A drawout circuit breaker for indoor switchgear weighs up to 160 kg and is hoisted by one eye on each side of its rear panel. Design the piece that carries an eye. One design should serve both sides.

- Datum: the panel's front face and top edge.
- The eye is 25.4 mm in diameter, with its axis crosswise, 100 mm in front of the datum and 13 mm below it.
- The piece joins the flat outer face of a steel upright. That face runs from 9.5 to 47.6 mm behind the datum, and its top is level with the panel's.
- Either eye must hold the whole weight, 1,570 N, in a straight upward pull.
- Room: 16 mm outward from the upright's face, and 84 mm above the panel.
- 800 pieces a year.

The eye hangs 109.5 mm in front of the upright, so the lug is a cantilever, and one lug may have to carry everything. I set a flat plate on edge, 6.35 mm thick and 52 mm deep. Its modulus is 6.35 × 52²/6 = 2,862 mm³, so 1,570 × 109.5/2,862 = 60 MPa, against a yield of 235.

The plate lies flat on the upright over 38.1 × 40 mm and is welded there, then painted with it. Its top stands 12 mm above the panel, which leaves 12.3 mm of metal over the eye. With no bend, the same laser-cut piece fits left and right. The rounded nose runs on past the eye.

The plate is weak sideways. A pull at 45° puts 1,110 N across it, and 1,110 × 109.5/349 = 348 MPa is past yield. The slings must therefore pull upright, as the brief says.

CAD program (OpenSCAD, mm):

```openscad
// Lifting lug. The origin is the eye's centre, on one face of the plate; y runs to the rear and z up.
// The sizes below count from the panel's front face and its foot, which is 686 under its top edge.

$fn = 96;

PLATE_4 = 6.35;
PLATE_6 = 9.53;
PANEL_T = PLATE_6;
ANGLE_LEG = 38.1;
FRAME_BACK = PANEL_T + ANGLE_LEG;
LUG_Z = [646, 698];
LUG_TIP = -177;
LUG_EYE = [-100, 673];
LUG_EYE_D = 25.4;
ARM_T = PLATE_4;

ARC_STEPS = 24;

function xy(p) = [p[0], p[1]];
function unit(v) = v / norm(v);

// The points of one convex corner, rounded if it has a radius.
function corner(before, here, after) =
    len(here) < 3 ? [here] :
    let (
        p = xy(here),
        r = here[2],
        a = unit(xy(before) - p),
        b = unit(xy(after) - p),
        half = acos(a * b) / 2,
        inward = unit(a + b),
        centre = p + inward * r / sin(half),
        middle = atan2(-inward[1], -inward[0])
    )
    [for (i = [0 : ARC_STEPS])
        let (t = middle + (90 - half) * (2 * i / ARC_STEPS - 1))
        centre + r * [cos(t), sin(t)]];

// A closed convex outline, counterclockwise; a point's third value is the radius of that corner.
module outline(points) {
    n = len(points);
    polygon([for (i = [0 : n - 1])
        each corner(points[(i + n - 1) % n], points[i], points[(i + 1) % n])]);
}

module lug() {
    low = LUG_Z[0];
    high = LUG_Z[1];
    rotate([90, 0, 90])
        linear_extrude(ARM_T)
            translate(-LUG_EYE)
                difference() {
                    outline([
                        [FRAME_BACK, low],
                        [FRAME_BACK, high, 3],
                        [LUG_TIP + 9, high, 6],
                        [LUG_TIP - 3, (low + high) / 2, 40],
                        [LUG_TIP + 9, low, 6]
                    ]);
                    translate(LUG_EYE) circle(d = LUG_EYE_D);
                }
}

lug();
```
